The base of a robot arm stands on a floor plate with three M16 threads, 120° apart on a 500 mm circle, in coolant and metal dust; 1,500 are needed a year. Measured from the floor and the vertical slewing axis, a reducer sits on it at 184 mm, with a 110 mm spigot and nine equally spaced M12 threads facing down on a 150 mm circle; a 65 mm cable tube turns in its centre, ends at 160 mm and needs an oil seal; a 320 × 132 mm connector plate, centred 84 mm up, closes the back 350 mm behind the axis; and a bow of cable lies inside. The arm tips it with 3.5 kN m and twists it with 2.45 kN m, and its swinging stop, pivoted 130 mm behind the axis at 138 mm, presses with 20 kN on either of two 25 mm round buffers, 135 mm behind, 48 mm aside and 124 to 178 mm up. A 38 mm peg on the arm pushes that stop; it circles 181 mm from the axis and reaches down to 156 mm. A 3 mm bottom plate on a gasket, held by 26 M6 screws, closes the base from below, clear of the floor, and the oil above the seal needs a drain.

The base must be stiff, hollow and open below, behind and above. Sand-cast iron does this in one piece, with one cored room for drum, neck and connector box and walls of about 13 mm, but 17 mm in the neck and up to 26 mm in the box's sides.

Three feet, 35 mm high, carry the floor bolts. Tipping puts about 2 × 3.5 / (3 × 0.25) = 9.3 kN on one bolt, which is little for M16. Gussets lead this load up into the drum.

The reducer's screws come from below through a 26 mm thick flange. The tube's seal goes in from below too, so it can be pressed in, in sight, once the reducer is seated.

Each buffer stands in a bored socket. A cast lug behind it leads the 20 kN into deck and neck, so it doesn't bend a free-standing post. The box roof overhangs the connector plate by 37 mm in the middle and about 18 mm at its ends, so water that drops from its edge falls clear of the plate. The overhang's underside falls outward at 3°, which is 2 mm from wall to edge in the middle, so water that clings to it runs out to the edge and drips there. If it fell even 1 mm toward the plate, that water would creep back to it. The edge still lies 3 mm above the top of the plate's milled face, so the cutter passes under it.

The part in build123d (millimetres):

```python
"""Base."""

import math
from collections import namedtuple
from functools import cache
from build123d import *

CENTRE = (0, 0)
DRAFT = 1.5
SLOPE = math.tan(math.radians(DRAFT))
STOCK = 3  # on machined faces of castings
LEAD_IN = 0.5  # chamfer of seats and turned edges
PITCH = {3: 0.5, 4: 0.7, 5: 0.8, 6: 1, 8: 1.25, 10: 1.5, 12: 1.75, 16: 2}
RING_LEAD_ANGLE = 30
PLUG_D = 10
PLUG_COLLAR = 14
TUBE_SEAL = (65, 85, 10)
Reducer = namedtuple("Reducer", "carrier body flange flange_from flange_to length spigot bore case_circle case_count case_bolt out_circle out_angles out_bolt ratio")
REDUCER_1 = Reducer(176, 200, 250, 22, 46, 70, 110, 68, 226, 10, 12, 150, [20 + 40 * k for k in range(9)], 12, 35.75)
SPIGOT_L = 4
DRUM_R, DRUM_Z, DECK_R, DECK_Z = 215, 90, 187, 120
NECK_R, NECK_Z, NECK_UNDER = 104, 184, 158
BASE_WALL = 13
RIB_W, RIB_Z, RIB_STEP = 24, 133, 22.5
FOOT_R, FOOT_W, FOOT_H, FOOT_HOLE_R, FOOT_HOLE = 276, 124, 35, 250, 18
GUSSET_IN, GUSSET_TOE, RECESS_X, SECOND_HOLE_X = 42, 244, 152, 220
BOX_BACK, BOX_HALF_BACK, BOX_HALF_FRONT, BOX_EAVE = -350, 194, 180, -392
BOX_SIDE = [(-420, 178), (-420, 154.5), (BOX_BACK - STOCK, 158), (BOX_BACK - STOCK, 12), (-296, 12), (-294, -STOCK), (-172, -STOCK), (-171, 34), (-142, 92), (-141, 116), (-126, 117), (-127, 129), (-148, 130), (-184, 201)]
PANEL_W = 320
PANEL_H = 132
PANEL_Z = 84
PANEL_OPENING = (280, 98, 10)
PANEL_PITCH, PANEL_ROW = 60, 58  # its screws stand close enough to squeeze the gasket between them
PANEL_SCREWS = [(PANEL_PITCH * (k - 2.5), PANEL_Z + z) for k in range(6) for z in (-PANEL_ROW, PANEL_ROW)] + [(PANEL_PITCH * k, PANEL_Z) for k in (-2.5, 2.5)]
FLOOR_PLATE_R = 203
FLOOR_PLATE_TAIL = (-240, 100, 300)  # middle, length and width of its part under the box
FLOOR_SCREW_R, FLOOR_SCREW_STEP = 194, 18  # the screws that squeeze its gasket, round the drum
TAIL_SCREW_X, TAIL_PITCH_X, TAIL_PITCH_Y = -281, 48, 52  # and round the tail
FLOOR_RECESS, FLOOR_OPENING_R, FLOOR_OPENING_TAIL = 8, 185, (-272, -100, -120, 120, 15)
DOG_AT = (-130, 0)
DOG_Z = 138
DOG_R = 14
DOG_SWING = 50
DOG_H = 40
DOG_THREAD = 18
DOG_STRIKE = 40
DOG_BUFFER_D = 25
DOG_BUFFER_Z = 124
TUBE_SEAL_Z = 164  # the seal goes in from below, in sight, once the reducer stands on its pilot
DRAIN_AT, DRAIN_Z = (10, 48), 171  # from the lowest point of the oil room of axis 1
WAYS = {"+X": ((1, 0, 0), (0, 1, 0)), "-X": ((-1, 0, 0), (0, 1, 0)), "+Y": ((0, 1, 0), (1, 0, 0)),
        "-Y": ((0, -1, 0), (1, 0, 0)), "+Z": ((0, 0, 1), (1, 0, 0)), "-Z": ((0, 0, -1), (1, 0, 0))}  # normal, own x


def point(way, level, spot=CENTRE):
    """The point at level on the way's axis; spot gives the two other coordinates."""
    k = "XYZ".index(way[1])
    return (*spot[:k], level, *spot[k:])


def on(way, level, spot=CENTRE, turn=0):
    """A place whose z points that way."""
    return Plane(point(way, level, spot), x_dir=WAYS[way][1], z_dir=WAYS[way][0]).location * Rot(0, 0, turn)


def polar(radius, angle, centre=CENTRE):
    return centre[0] + radius * math.cos(math.radians(angle)), centre[1] + radius * math.sin(math.radians(angle))


def output_bolts(reducer, centre=CENTRE, hand=1):
    return [polar(reducer.out_circle / 2, hand * a, centre) for a in reducer.out_angles]


Cut = namedtuple("Cut", "kind name way level spots size depth cored pitch swing", defaults=[0, 0, 0])


def mouth_of(cut, spot):
    return Pos(point(cut.way, cut.level, spot)) * Rot(0, cut.swing, 0) * on(cut.way, 0)


def faced(name, way, level, spots, size, stock=STOCK, cored=0):
    """A face at level. size: a diameter, or (length, width, corner radius); cored: the diameter that is already open."""
    return Cut("face", name, way, level + (stock if way[0] == "+" else -stock), spots, size, stock, cored)


def pocket(name, way, level, spots, size, depth, cored=0):
    return Cut("pocket", name, way, level, spots, size, depth, cored)


def seat(name, way, level, spots, d, depth, cored=0):
    """An H7 bore with a lead-in."""
    return Cut("seat", name, way, level, spots, d, depth, cored)


def drilled(name, way, level, spots, d, depth):
    return Cut("drill", name, way, level, spots, d, depth)


def sunk(name, way, level, spots, d, depth):
    """A counterbore or spot face."""
    return Cut("sink", name, way, level, spots, d, depth)


def tapped(name, way, level, spots, d, depth, pitch=0):
    return Cut("tap", name, way, level, spots, d, depth, 0, pitch or PITCH[d])


def oil_port(way, level, spot, wall, stock=5):
    return faced("oil plug seat", way, level, [spot], PLUG_COLLAR + 4, stock)._replace(kind="sink"), tapped("oil plug", way, level, [spot], PLUG_D, wall, 1)


def first_drill(cut):
    """Diameter and depth of the drilled hole under a thread or a reamed hole."""
    if cut.kind == "tap":
        return round(cut.size - cut.pitch + 0.01, 1), cut.depth + 3 * cut.pitch
    return (round(cut.size - 0.2, 1), cut.depth + 1) if cut.kind == "ream" else (cut.size, cut.depth)


def drill_point(d):
    return d / 2 * math.tan(math.radians(20))


@cache
def cutter(cut):
    """The room that a feature takes, with its mouth on z = 0."""
    over = 0.5 * (cut.kind == "face")
    if isinstance(cut.size, tuple):
        with BuildPart() as room:
            with BuildSketch(level(over)):
                RectangleRounded(*cut.size)
            extrude(amount=-cut.depth - over)
        return room.part
    if cut.kind == "ring":
        return Pos(0, 0, -cut.depth) * washer(cut.cored, cut.size, cut.depth)
    r = cut.size / 2
    if cut.kind == "cone":
        return revolved([(0, 0), (r + cut.depth * math.tan(math.radians(RING_LEAD_ANGLE)), 0), (r, -cut.depth), (0, -cut.depth)])
    wall = [(r + LEAD_IN, 0), (r, -LEAD_IN), (r, -cut.depth)] if cut.kind == "seat" else [(r, over), (r, -cut.depth)]
    if cut.kind not in ("drill", "tap", "ream"):
        return revolved([(0, over), *wall, (0, -cut.depth)])
    d, depth = first_drill(cut)
    below = [(d / 2, -cut.depth), (d / 2, -depth)] if depth > cut.depth else []
    return revolved([(0, 0), *wall, *below, (0, -depth - drill_point(d))])


def machine(cuts):
    """Takes the features off the part that is being built."""
    for kinds in (("face",), ("pocket", "seat", "ring"), ("sink", "cone"), ("drill", "tap", "ream")):
        rooms = [mouth_of(cut, spot) * cutter(cut._replace(spots=None)) for cut in cuts if cut.kind in kinds for spot in cut.spots]
        if rooms:
            add(rooms, mode=Mode.SUBTRACT)


def outline(corners):
    """A face through corners (x, y) or (x, y, radius)."""
    points = [c[:2] for c in corners]
    if sum(a[0] * b[1] - b[0] * a[1] for a, b in zip(points, points[1:] + points[:1])) < 0:
        points.reverse()
    with BuildSketch() as sketch:
        Polygon(*points, align=None)
        for x, y, radius in (c for c in corners if len(c) == 3):
            fillet(sketch.vertices().sort_by_distance((x, y, 0))[0], radius)
    return sketch.face()


def oblong(x0, x1, y0, y1, radius=0):
    return outline([(x, y, radius) if radius else (x, y) for x, y in ((x0, y0), (x1, y0), (x1, y1), (x0, y1))])


def disc(radius, centre=CENTRE):
    return Pos(*centre) * Face(Wire.make_circle(radius))


def side(y):
    """The plane at y, with sketch coordinates x and z."""
    return Plane.XZ.offset(-y)


def across(x):
    """The plane at x, with sketch coordinates y and z."""
    return Plane.YZ.offset(x)


def level(z):
    return Plane.XY.offset(z)


def revolved(profile):
    """A solid about z from corners (radius, z) or (radius, z, fillet)."""
    with BuildPart() as solid:
        revolve(Plane.XZ * outline(profile), Axis.Z)
    return solid.part


def drafted(face, ahead, behind=0, draft=DRAFT):
    """A prism that narrows from the face both ways: ahead along its normal, and behind."""
    with BuildPart() as solid:
        for start, amount in ((face, ahead), (-face, behind)):
            if amount:
                extrude(start, amount, taper=draft)
    return solid.part


def lying(edges, axis, where, within=0.01):
    """The edges that lie in the plane at `where` on an axis ("X", "Y" or "Z")."""
    return [e for e in edges if all(abs(tuple(e @ t)["XYZ".index(axis)] - where) < within for t in (0, 0.3, 0.5, 1))]


FEET = (0, 120, 240)
TAIL_SCREWS = [(TAIL_SCREW_X, TAIL_PITCH_Y * (k - 2.5)) for k in range(6)] + [(TAIL_SCREW_X + TAIL_PITCH_X * row, TAIL_PITCH_Y * k) for row in (1, 2) for k in (-2.5, 2.5)]
FLOOR_PLATE_SCREWS = [polar(FLOOR_SCREW_R, FLOOR_SCREW_STEP * (k + 0.5)) for k in range(-8, 8)] + TAIL_SCREWS
DOG_BUFFERS = [polar(DOG_R + DOG_BUFFER_D / 2, 180 + hand * (DOG_SWING + 90), polar(DOG_STRIKE, 180 + hand * DOG_SWING, DOG_AT)) for hand in (1, -1)]
BASE_PLUG = ("+Y", NECK_R - 3, (DRAIN_AT[0], DRAIN_Z))


@cache
def base_foot():
    with BuildPart() as gusset:
        add(drafted(level(FOOT_H - 3) * oblong(145, 260, GUSSET_IN - 1, GUSSET_IN + 17), DECK_Z))
        extrude(side(0) * outline([(140, 0), (GUSSET_TOE + 24, 0), (177, DECK_Z + 3, 6), (140, DECK_Z + 3)]), 80, both=True, mode=Mode.INTERSECT)
    with BuildPart() as foot:
        with BuildSketch(level(-STOCK)):
            add(oblong(140, 290, -FOOT_W / 2, FOOT_W / 2))
            add(Rot(0, 0, 180) * disc(FOOT_R), mode=Mode.INTERSECT)
            fillet([v for v in vertices() if v.X > 200], 5)
        extrude(amount=FOOT_H + STOCK, taper=DRAFT)
        add([gusset.part, gusset.part.mirror(Plane.XZ)])
    return foot.part


def base_box():
    """The connector box, with its sloping roof and the eave over the plugs, whose underside falls to its edge so that water drips there."""
    with BuildPart() as box:
        with BuildSketch(level(-STOCK - 1)):
            with BuildLine():
                eave = ThreePointArc((BOX_EAVE + 24, BOX_HALF_BACK), (BOX_EAVE - 4, 0), (BOX_EAVE + 24, -BOX_HALF_BACK))
                Polyline(eave @ 1, (-110, -BOX_HALF_FRONT), (-110, BOX_HALF_FRONT), eave @ 0)
            make_face()
        extrude(amount=220, taper=DRAFT)
        extrude(side(0) * outline(BOX_SIDE), 200, both=True, mode=Mode.INTERSECT)
        chamfer([e for e in box.edges() if abs(e.center().Y) > 150 and e.center().Z > 160 and e.length > 60], 13)
        add(revolved([(0, DECK_Z + 1), (204, DECK_Z + 1), (209, 215), (0, 215)]), mode=Mode.SUBTRACT)  # the peg's way round
    return box.part


def deck_boss(spot, top):
    """Its radius is the dog's at the dog's underside."""
    return Pos(*spot) * revolved([(0, DECK_Z - 2), *((DOG_R + (DOG_Z - z) * SLOPE, z) for z in (DECK_Z - 2, top)), (0, top)])


def buffer_lugs():
    """Each stands behind a buffer of axis 1, and leads the blow into deck and neck"""
    place = Pos(*DOG_BUFFERS[0]) * Rot(0, 0, DOG_SWING - 90)
    with BuildPart() as lug:
        add(place * drafted(level(DECK_Z - 2) * outline([(-5, 36), (-5, 4), (3, -5), (3, -17, 3), (32, -26, 8), (46, 30), (10, 50)]), DOG_Z + DOG_H - DECK_Z + 2))
        add(place * drafted(level(DECK_Z - 2) * disc(DOG_BUFFER_D / 2 + 7), DOG_Z - DECK_Z - 1))
    return [lug.part, lug.part.mirror(Plane.XZ)]


@cache
def base_skin():
    with BuildPart() as rib:
        add(drafted(level(DECK_Z - 3) * oblong(90, DECK_R - 1.5, -RIB_W / 2 - 1, RIB_W / 2 + 1, 4), RIB_Z - DECK_Z + 3, draft=4))
        fillet(lying(rib.edges(), "Z", RIB_Z), 1.5)
    with BuildPart() as base:
        add(revolved([(0, -STOCK), (DRUM_R, -STOCK), (DRUM_R - 3, DRUM_Z, 6), (DECK_R, DECK_Z, 2), (NECK_R + 2, DECK_Z, 5), (NECK_R, NECK_Z + STOCK), (0, NECK_Z + STOCK)]))
        add([Rot(0, 0, hand * k * RIB_STEP) * rib.part for hand in (1, -1) for k in range(1, 7)])
        add(base_box())
        add([deck_boss(DOG_AT, DOG_Z + STOCK), *buffer_lugs()])
        add([Rot(0, 0, a) * base_foot() for a in FEET])
        add(drafted(level(RIB_Z + 5) * oblong(RECESS_X - 3, 300, -GUSSET_IN - 3, GUSSET_IN + 3, 10), 0, RIB_Z + 5 - FOOT_H), mode=Mode.SUBTRACT)
        add(Pos(RECESS_X - 4, 0) * revolved([(0, FOOT_H - 1), (21, FOOT_H - 1), (17, DECK_Z - 1, 4), (0, DECK_Z - 1)]))
    return base.part


@cache
def base_room():
    """Drum, neck and box are one room, open to the floor, the back and the top"""
    inner, roof, below = DRUM_R - BASE_WALL, DECK_Z - BASE_WALL, -STOCK - 2
    with BuildPart() as box:
        extrude(side(0) * outline([(BOX_BACK + 17, 25, 4), (-186, 25, 6), (-158, 104, 6), (-194, 187, 6), (BOX_BACK + 17, 174, 6)]), 165, both=True)
        add(revolved([(120, roof - 2), (215, roof - 2, 8), (221, 215), (120, 215)]), mode=Mode.SUBTRACT)
    with BuildPart() as room:
        add(revolved([(0, below), (FLOOR_OPENING_R, below), (FLOOR_OPENING_R, 20), (inner, 32), (inner - 3, DRUM_Z - 5, 6), (DECK_R - 6, roof, 6), (88, roof, 16),
                      (88, NECK_UNDER - STOCK, 3), (36, NECK_UNDER - STOCK), (36, NECK_Z + STOCK + 2), (0, NECK_Z + STOCK + 2)]))
        extrude(level(below) * oblong(RECESS_X - 16, 300, -GUSSET_IN - 16, GUSSET_IN + 16, 18), DECK_Z + 10, mode=Mode.SUBTRACT)
        extrude(level(below) * oblong(*FLOOR_OPENING_TAIL), roof - 5 - below)
        add(box.part)
        with BuildSketch(across(BOX_BACK - STOCK - 2)):
            with Locations((0, PANEL_Z)):
                RectangleRounded(*PANEL_OPENING)
        extrude(amount=26)
    return room.part


BASE_CUTS = [
    faced("floor face", "-Z", 0, [CENTRE], 2 * DRUM_R + 6, cored=260),
    faced("feet", "-Z", 0, [polar(FOOT_HOLE_R - 18, a) for a in FEET], FOOT_W + 26),
    faced("floor face of the box", "-Z", 0, [(-226, 0)], (148, 2 * BOX_HALF_BACK + 4, 11)),
    pocket("bottom plate recess", "-Z", 0, [CENTRE], 2 * FLOOR_PLATE_R + 2, FLOOR_RECESS, 260),
    pocket("bottom plate recess, tail", "-Z", 0, [(FLOOR_PLATE_TAIL[0] + 35, 0)], (FLOOR_PLATE_TAIL[1] + 72, FLOOR_PLATE_TAIL[2] + 2, 11), FLOOR_RECESS),
    pocket("lever notches", "-Z", 0, [(FOOT_R, 0), (268, -42), (268, 42), (225, -66), (225, 66), (-262, -186), (-262, 186), (-220, -183), (-220, 183)], (22, 22, 7), 6),
    tapped("bottom plate screws", "-Z", FLOOR_RECESS, FLOOR_PLATE_SCREWS, 6, 10),
    sunk("reducer screw seats", "-Z", NECK_UNDER - STOCK - 1, output_bolts(REDUCER_1), 22, STOCK + 1),
    pocket("way for the seal", "-Z", NECK_UNDER - STOCK - 1, [CENTRE], TUBE_SEAL[1] + 2, TUBE_SEAL_Z - NECK_UNDER + STOCK - 1, 72),
    seat("seal seat", "-Z", TUBE_SEAL_Z - 2, [CENTRE], TUBE_SEAL[1], TUBE_SEAL[2] + 2, 72),
    faced("reducer face", "+Z", NECK_Z, [CENTRE], 2 * NECK_R + 10, cored=72),
    seat("reducer pilot", "+Z", NECK_Z, [CENTRE], REDUCER_1.spigot, SPIGOT_L + 1, 72),
    drilled("reducer screws", "+Z", NECK_Z, output_bolts(REDUCER_1), 13.5, NECK_Z - NECK_UNDER + 1),
    faced("stop dog seat", "+Z", DOG_Z, [DOG_AT], 2 * DOG_R + 6),
    tapped("stop dog pivot", "+Z", DOG_Z, [DOG_AT], 12, DOG_THREAD + 3),
    sunk("buffer seats", "+Z", DOG_Z + DOG_H, DOG_BUFFERS, DOG_BUFFER_D, DOG_Z + DOG_H - DOG_BUFFER_Z),
    drilled("oil way", "+Z", NECK_Z - SPIGOT_L - 1, [DRAIN_AT], 6, NECK_Z - SPIGOT_L - 1 - DRAIN_Z),
    *oil_port(*BASE_PLUG, 12),
    drilled("oil way", *BASE_PLUG[:2], [BASE_PLUG[2]], 8, BASE_PLUG[1] - DRAIN_AT[1] + 2),
    drilled("floor bolts M16", "+Z", FOOT_H, [polar(FOOT_HOLE_R, a) for a in FEET] + [(SECOND_HOLE_X, 0)], FOOT_HOLE, FOOT_H - 4),
    sunk("locating sleeves", "-Z", 0, [polar(FOOT_HOLE_R, a) for a in FEET] + [(SECOND_HOLE_X, 0)], 22, 8),
    pocket("connector plate face", "-X", BOX_BACK - STOCK, [(0, PANEL_Z - 4)], (PANEL_W + 8, PANEL_H + 14, 11), STOCK),
    tapped("connector plate screws", "-X", BOX_BACK, PANEL_SCREWS, 6, 10),
    *[pocket("lifting slot", way, hand * 190, [(-318, 164)], (76, 9, 4.2), 12) for way, hand in (("-Y", -1), ("+Y", 1))],
]


def washer(bore, outside, thick):
    return revolved([(bore / 2, 0), (outside / 2, 0), (outside / 2, thick), (bore / 2, thick)])


with BuildPart() as base:
    add(base_skin())
    add(base_room(), mode=Mode.SUBTRACT)
    machine(BASE_CUTS)

result = base.part
```
